Six 8 mm steel balls lock a tool to a robot tool changer, and this part guides them. Heights count from the changer's coupling face. The balls' centres lie at +5.5 mm, at 15° and every 60° on, and move from 9.5 to 11.7 mm off the axis. They must not fall out either way. A cam on a 15.95 mm rod pushes them from inside, and its top reaches +11 mm. Outside, the tool plate has a 27.6 mm bore, 14 mm deep. Below the face, the aluminium body offers a bore 23 mm across and 4 mm deep, its edge chamfered 0.5 mm, then a 2 mm web with a 22.2 mm hole whose flat lies 10.45 mm off the axis at 135°. An M22 × 1 nut, 3.4 mm high, pulls from behind the web. The piston stops against this part at −9.6 mm. It must seal 0.7 MPa at rod and body, and carry 1,800 N away from the face: at 0.7 MPa the tool pulls on the balls with 1,280 N, and the cam pushes them the same way with 520 N. We build 1,500 a year.

Rolling balls would dent soft metal, so this is 16MnCr5: turned, case-hardened except at the edges to be staked, ground and nickel plated.

At 27 mm outside it enters the tool's bore with 0.3 mm all round, led by a 2 mm rim radius. Its 12 mm height keeps the rim 1 mm above the cam.

Each ball hole is 8.2 mm and sunk from outside. It ends in a round seat, which opens into the 16 mm bore by only about 7.5 mm, so the ball cannot drop through. Once the ball is in, a 0.4 mm lip is staked over 100° of the hole's lower edge. The 1,800 N load, 300 N a ball, presses on the plain roof opposite, clear of the lip.

Below the shoulder, a 22.96 mm pilot centres the sleeve, and a flat 10.4 mm off the axis sets its angle. The grooves take 1.5 mm cord: 1.2 mm deep at the body, and 1.3 mm at the moving rod for less drag.

CAD program (build123d, mm):

```python
"""Ball sleeve. Origin: middle of the shoulder that bears on the coupling face."""

from math import radians, tan
from build123d import *

PILOT_D = 23
SLEEVE_THREAD = 22
THREAD_LEAD = 0.7
KEY_ANGLE = 135
KEY_FLAT = 10.4
SLIP = 0.04
ROOT_R = 0.5  # inside corners of hardened pieces
GLAND_DEPTH = 1.2
RUNNING_GLAND_DEPTH = 1.3
GLAND_W = 1.9
SLEEVE_D, SLEEVE_H, SLEEVE_RIM_R, SLEEVE_BORE, SLEEVE_MOUTH, SLEEVE_FOOT = 27, 12, 2, 16, 0.5, 0.2
SHANK_L, PILOT_L, ROD_GLAND_AT = 9.6, 2, 1.4
BALL_D, BALL_LEVEL, BALL_HOLE_D = 8, 5.5, 8.2
BALL_ANGLES = (15, 75, 135, 195, 255, 315)
BALL_SEAT_R = 9.6
STAKE_ARC, STAKE_H, STAKE_SLOPE, STAKE_TIP = 100, 0.4, 30, 13.3
PUNCH_R, PUNCH_W, PUNCH_DEPTH = 4.7, 0.7, 0.2
UP = (Align.CENTER, Align.CENTER, Align.MIN)


def radial(angle, r, z, across=0):
    """A place on the side of a round piece: z points outward, x along the rim."""
    return Rot(0, 0, angle) * Location(Plane((r, across, z), x_dir=(0, 1, 0), z_dir=(1, 0, 0)))


def corners(outline, *points):
    """The vertices of a sketch at these points."""
    return [outline.vertices().sort_by_distance((*p, 0))[0] for p in points]


def sleeve_blank():
    """The sleeve before its balls are staked in."""
    r, bore, pilot, thread = SLEEVE_D / 2, SLEEVE_BORE / 2, (PILOT_D - SLIP) / 2, SLEEVE_THREAD / 2
    root, gland = PILOT_D / 2 - GLAND_DEPTH, ROD_GLAND_AT - SHANK_L
    with BuildPart() as ball_hole:
        with Locations((0, 0, BALL_SEAT_R - BALL_D / 2)):
            Cylinder(BALL_HOLE_D / 2, r, align=UP)
        fillet(ball_hole.edges().sort_by(Axis.Z)[0], BALL_D / 2)
    with BuildPart() as sleeve:
        with BuildSketch(Plane.XZ) as section:
            Polygon((bore, -SHANK_L), (thread, -SHANK_L), (thread, -PILOT_L - GLAND_W - THREAD_LEAD), (root, -PILOT_L - GLAND_W),
                    (root, -PILOT_L), (pilot, -PILOT_L), (pilot, 0), (r, 0), (r, SLEEVE_H), (bore, SLEEVE_H),
                    (bore, gland + GLAND_W), (bore + RUNNING_GLAND_DEPTH, gland + GLAND_W), (bore + RUNNING_GLAND_DEPTH, gland),
                    (bore, gland), align=None)
            fillet(corners(section.sketch_local, (r, SLEEVE_H)), SLEEVE_RIM_R)
            fillet(corners(section.sketch_local, (pilot, 0)), ROOT_R)
            chamfer(corners(section.sketch_local, (bore, SLEEVE_H), (bore, -SHANK_L)), SLEEVE_MOUTH)
            chamfer(corners(section.sketch_local, (r, 0), (pilot, -PILOT_L)), SLEEVE_FOOT)
            chamfer(corners(section.sketch_local, (thread, -SHANK_L)), THREAD_LEAD)
        revolve(axis=Axis.Z)
        with Locations(radial(KEY_ANGLE, KEY_FLAT, -PILOT_L - GLAND_W)):
            Box(SLEEVE_THREAD, SHANK_L, 1, align=(Align.CENTER, Align.MAX, Align.MIN), mode=Mode.SUBTRACT)
        with Locations(*[radial(a, 0, BALL_LEVEL) for a in BALL_ANGLES]):
            add(ball_hole.part, mode=Mode.SUBTRACT)
    return sleeve.part


r, wall, tip = SLEEVE_D / 2, BALL_HOLE_D / 2 + 0.1, BALL_HOLE_D / 2 - STAKE_H
mouths = [radial(a, 0, BALL_LEVEL) * Rot(0, 0, -90 - STAKE_ARC / 2) for a in BALL_ANGLES]
with BuildPart() as lip:
    with BuildSketch(Plane.XZ):
        Polygon((wall, STAKE_TIP - (wall - tip) / tan(radians(STAKE_SLOPE))), (wall, r + 1), (tip, r + 1), (tip, STAKE_TIP), align=None)
    revolve(axis=Axis.Z, revolution_arc=STAKE_ARC)
with BuildPart() as punch:
    with BuildSketch(Plane.XZ):
        with Locations((PUNCH_R, r)):
            Rectangle(PUNCH_W, BALL_D / 2)
    revolve(axis=Axis.Z, revolution_arc=STAKE_ARC)
with BuildPart() as lips:
    with Locations(*mouths):
        add(lip.part)
    Cylinder(r, SLEEVE_H, align=UP, mode=Mode.INTERSECT)
with BuildPart() as marks:
    with Locations(*mouths):
        add(punch.part)
    Cylinder(r - PUNCH_DEPTH, SLEEVE_H, align=UP, mode=Mode.SUBTRACT)
with BuildPart() as sleeve:
    add(sleeve_blank())
    add(lips.part)
    add(marks.part, mode=Mode.SUBTRACT)

result = sleeve.part
```
